Servo motor shaft, 6,000 rpm, 12,000 a year. z = 0 is the shoulder plane for the customer's hub, plus toward that hub.

- Output: 19 k6 x 40, plain, M6 thread in the end.
- A seal sleeve, bore 20, from 0 to -12.5. A bearing, bore 20, from there to -26.5, pressed on from the output end against a stop.
- Two rotor packs, bore 22.08, from -35.5 to -91.5, with an inward key 2.94 wide reaching in to radius 9.65. A 1.9 thick aluminium plate, bore 22, is pressed on at each end. All go on from the rear.
- Rear bearing, bore 15, from -122 to -135, held both ways.
- Encoder hub on the end face at -138: pilot 7.97 x 4, M3 screw.

Load: 490 N radially at z = 20, 196 N axially, 11.55 N m peak. Bearing seats must run true to each other.

Every neighbour slides on from one end or the other, so the diameters step down both ways from a 26 mm collar. The collar's front stops the bearing at -26.5 and its rear stops the rotor at -33.6.

C45 bar is turned end for end, then ground between its own centres so that all seats share one axis. Run-out grooves 0.25 deep let the wheel reach each ground shoulder. Bending is highest near the front bearing: about 18,400 N mm on a 19.5 mm section, or 25 MPa, so plain medium-carbon steel is ample.

The rotor seat is 22.04, which grips the end plates by 0.04 and lets the packs pass. Behind it the shaft drops to 20.6. The 3 mm keyway has its floor at radius 9.5 and runs out at the rear, so the packs' keys can enter there. A circlip groove at -135 holds the rear bearing against its shoulder.

The part in FreeCAD (millimetres):

```python
"""Shaft."""

import math
import FreeCAD as App
import Part
from FreeCAD import Vector

END_D, END_L = 19, 40
FRONT_L = 105
SEAM = -FRONT_L
SHEET = 0.5
SHEETS = 112
STACK = SHEET * SHEETS
STACK_FRONT = -35.5
STACK_REAR = STACK_FRONT - STACK
PLATE_BORE = 22
PLATE_PRESS = 0.04
CORE_SEAT = PLATE_BORE + PLATE_PRESS
KEY_W = 3
KEY_R = 9.5
PLATE_T = 1.9
SLEEVE = (20, 25, 12.5)  # hardened track for the seal, pressed on with retaining compound up to the front bearing; its face is the shaft end's shoulder
FRONT_BEARING = (20, 47, 14)
FRONT_BEARING_Z = -SLEEVE[2]
REAR_BEARING = (15, 42, 13)
REAR_BEARING_Z = -17
CIRCLIP_GROOVE, CIRCLIP_T = 14.3, 1  # DIN 471
K6 = 0.01  # the middle of the shaft seats' tolerance
COLLAR_D, WAIST_D = 26, 20.6
FRONT_SHOULDER, REAR_SEAT = FRONT_BEARING_Z - FRONT_BEARING[2], SEAM + REAR_BEARING_Z
SHAFT_END = REAR_SEAT - REAR_BEARING[2] - 3
HUB_PILOT = (8, 4)
PITCH = {3: 0.5, 4: 0.7, 6: 1}
END_TAP = (6, 16, 21)
HUB_TAP = (3, 11.5, 14)


def tan(degrees):
    return math.tan(math.radians(degrees))


def lathed(corners):
    """The solid that the corners (r, z) sweep about Z."""
    points = [Vector(r, 0, z) for r, z in corners]
    face = Part.Face(Part.makePolygon(points + points[:1]))
    return Part.makeSolid(face.revolve(Vector(0, 0, 0), Vector(0, 0, 1), 360))


def tapped(size, thread, depth):
    """A blind tapped hole from z = 0 down, with the drill's point."""
    core = (size - PITCH[size]) / 2
    return lathed([(0, 0), (size / 2 + 0.3, 0), (size / 2, -0.3), (size / 2, -thread), (core, -thread), (core, -depth), (0, -depth - core * tan(20))])


CORE_FRONT, CORE_REAR = STACK_FRONT + PLATE_T, STACK_REAR - PLATE_T
SHAFT_STEPS = [(END_D + K6, END_L, 0, 0.8), (FRONT_BEARING[0] + K6, 0, FRONT_SHOULDER, 0.4), (COLLAR_D, FRONT_SHOULDER, CORE_FRONT, 0.3),
               (CORE_SEAT, CORE_FRONT, CORE_REAR - 1.5, 0.8), (WAIST_D, CORE_REAR - 1.5, REAR_SEAT, 0.3),
               (REAR_BEARING[0] + K6, REAR_SEAT, SHAFT_END, 0.5)]
RELIEF_W, RELIEF_DEPTH = 1.5, 0.25
SHAFT_GROOVES = [(END_D - 2 * RELIEF_DEPTH, RELIEF_W, RELIEF_W), (FRONT_BEARING[0] - 2 * RELIEF_DEPTH, FRONT_SHOULDER + RELIEF_W, RELIEF_W),
                 (REAR_BEARING[0] - 2 * RELIEF_DEPTH, REAR_SEAT, RELIEF_W), (CIRCLIP_GROOVE, REAR_SEAT - REAR_BEARING[2], CIRCLIP_T + 0.1)]
CENTRE_HOLE = (9.6, 6.4, 5)  # DIN 332-2, M6: mouth, counterbore and its depth
HUB_SEAT = (HUB_PILOT[0] + 1.4, HUB_PILOT[0], HUB_PILOT[1] + 0.5)


def shaft_profile():
    """(r, z) from the output end to the encoder end; each step's lead-in faces away from the collar."""
    points = []
    for d, front, rear, lead in SHAFT_STEPS:
        r = d / 2
        points += [(r - lead, front), (r, front - lead)] if front >= FRONT_SHOULDER else [(r, front)]
        points += [(r, rear + lead), (r - lead, rear)] if rear < CORE_FRONT else [(r, rear)]
    return points


mouth, sink, sink_depth = CENTRE_HOLE
shaft = lathed([(0, END_L), *shaft_profile(), (0, SHAFT_END)])
for d, front, width in SHAFT_GROOVES:
    shaft = shaft.cut(lathed([(d / 2, front), (COLLAR_D, front), (COLLAR_D, front - width), (d / 2, front - width)]))

end, down = Vector(0, 0, END_L), Vector(0, 0, -1)
shaft = shaft.cut(tapped(*END_TAP).translated(end))
shaft = shaft.cut(Part.makeCylinder(sink / 2, sink_depth, end, down))
shaft = shaft.cut(Part.makeCone(mouth / 2, 0, mouth / 2 / tan(30), end, down))

end, up = Vector(0, 0, SHAFT_END), Vector(0, 0, 1)
hub_tap = tapped(*HUB_TAP)
hub_tap.Placement = App.Placement(end, App.Rotation(Vector(1, 0, 0), 180))
shaft = shaft.cut(hub_tap)
shaft = shaft.cut(Part.makeCone(HUB_SEAT[0] / 2, 0, HUB_SEAT[0] / 2 / tan(30), end, up))
shaft = shaft.cut(Part.makeCylinder(HUB_SEAT[1] / 2, HUB_SEAT[2], end, up))

# the keyway is open toward the rear, where the packs go on
half = KEY_W / 2
left, right = Vector(KEY_R, -half, STACK_FRONT), Vector(KEY_R, half, STACK_FRONT)
rounded = Part.Arc(left, Vector(KEY_R, 0, STACK_FRONT + half), right).toShape()
sides = Part.makePolygon([right, Vector(KEY_R, half, REAR_SEAT - half), Vector(KEY_R, -half, REAR_SEAT - half), left])
keyway = Part.Face(Part.Wire([rounded, *sides.Edges])).extrude(Vector(CORE_SEAT, 0, 0))
shaft = shaft.cut(keyway).removeSplitter()

result = shaft
Part.show(result)
```
